A machine bed has two parallel steel box tubes, 160 mm square with corners rounded to a 20 mm radius, and with 240 mm between their facing sides. This cross member joins them partway along, so that an uneven floor cannot shift one against the other; it must pass 2.5 kN of vertical shear between them. Heights count from the tubes' underside: nothing may hang below it, and a moving nut carrier passes overhead at 94 mm, with 30 mm under it kept free for cables. The bed stands in a workshop with resin drips, and 40 members are needed a year.

The cables and nut carrier leave 94 − 30 = 64 mm of height, and the bed tubes' rounded corners take up the lowest 20 mm, so the tie lies flat: a 120 × 40 × 5 mm box tube in S235, from 20 to 60 mm above the tubes' underside. It is sawn square to 240 mm and welded all round to the flat sides of both bed tubes. A 120 × 60 × 6 mm tube, flush with the bottom of the bed, would be stiffer, but a weld alone cannot close its lower joint: the rounded corners leave a gap of 20 mm at its lower face, and still 5.7 mm at the inside of its wall.

With both ends held, the greatest moment is 2.5 kN × 120 mm = 300 N m. The section modulus is about 18,500 mm³, which gives some 16 MPa. The 120 mm width adds weld length and stiffness along the bed without using height.

Welding closes both ends, so an 8 mm vent lets the heated air out. It is in the middle of the lower face, where drips cannot run in.

The model, in build123d:

```python
"""Short low tie. It runs along z from one bed tube to the other; y is up, and the tubes' underside lies at y = -30."""

import math
from build123d import *

RIGHT = (1, 0, 0)
LEFT = (-1, 0, 0)
BACK = (0, 1, 0)
FRONT = (0, -1, 0)
UP = (0, 0, 1)


def both(*values):
    return [side * v for v in values for side in (-1, 1)]


VENT = 8  # in each closed hollow
TUBE = 160
AXIS_Y = 280
SHORT_TIE = 2 * (AXIS_Y - TUBE)
LOW_BOX = (120, 40, 5, 10)
LOW_Y = 10  # the tie's middle; its lower face lies above the bed tubes' rounded corners
FLOOR = (Align.CENTER, Align.CENTER, Align.MIN)
CUT = Mode.SUBTRACT


def at(x, y, z, up=UP, along=None):
    """A place whose z axis points up and whose x axis points along."""
    return Location(Plane((x, y, z), x_dir=along or (BACK if up in (LEFT, RIGHT) else RIGHT), z_dir=up))


def rectangle(x0, x1, y0, y1, radius=0, z=0):
    with BuildSketch(Plane.XY.offset(z)) as sketch:
        with Locations(((x0 + x1) / 2, (y0 + y1) / 2)):
            Rectangle(x1 - x0, y1 - y0)
        if radius:
            fillet(sketch.vertices(), radius)
    return sketch.sketch


def pad(x0, x1, y0, y1, z0, z1, radius=0, mode=Mode.ADD):
    extrude(rectangle(x0, x1, y0, y1, radius, z0), amount=z1 - z0, mode=mode)


def boss(d, z0, z1, points=((0, 0),), face=Location(), mode=Mode.ADD):
    with Locations(*[face * Pos(u, v, z0) for u, v in points]):
        Cylinder(d / 2, z1 - z0, align=FLOOR, mode=mode)


def holes(d, points, depth, face=None):
    """Holes from a face inward; without a face, through a plate of that depth which lies on z = 0."""
    boss(d, -depth, 0, points, Pos(0, 0, depth) if face is None else face, CUT)


def box_tube(section, length, mitres=(0, 0)):
    """Rectangular tube along z. A mitre moves its end along z by the tangent times x."""
    w, h, wall, radius = section
    pad(*both(w / 2), *both(h / 2), -w, length + w, radius)
    pad(*both(w / 2 - wall), *both(h / 2 - wall), -w, length + w, radius - wall, CUT)
    for z, mitre, keep in zip((0, length), mitres, (Keep.TOP, Keep.BOTTOM)):
        split(bisect_by=Plane((0, 0, z), z_dir=(-math.tan(math.radians(mitre)), 0, 1)), keep=keep)


def vent(section, z):
    holes(VENT, [(0, 0)], section[2], at(0, -section[1] / 2, z, FRONT))


section = LOW_BOX
length = SHORT_TIE
vent_at = SHORT_TIE / 2

with BuildPart() as tube:
    box_tube(section, length)
    vent(section, vent_at)

result = Pos(0, LOW_Y, 0) * tube.part
```
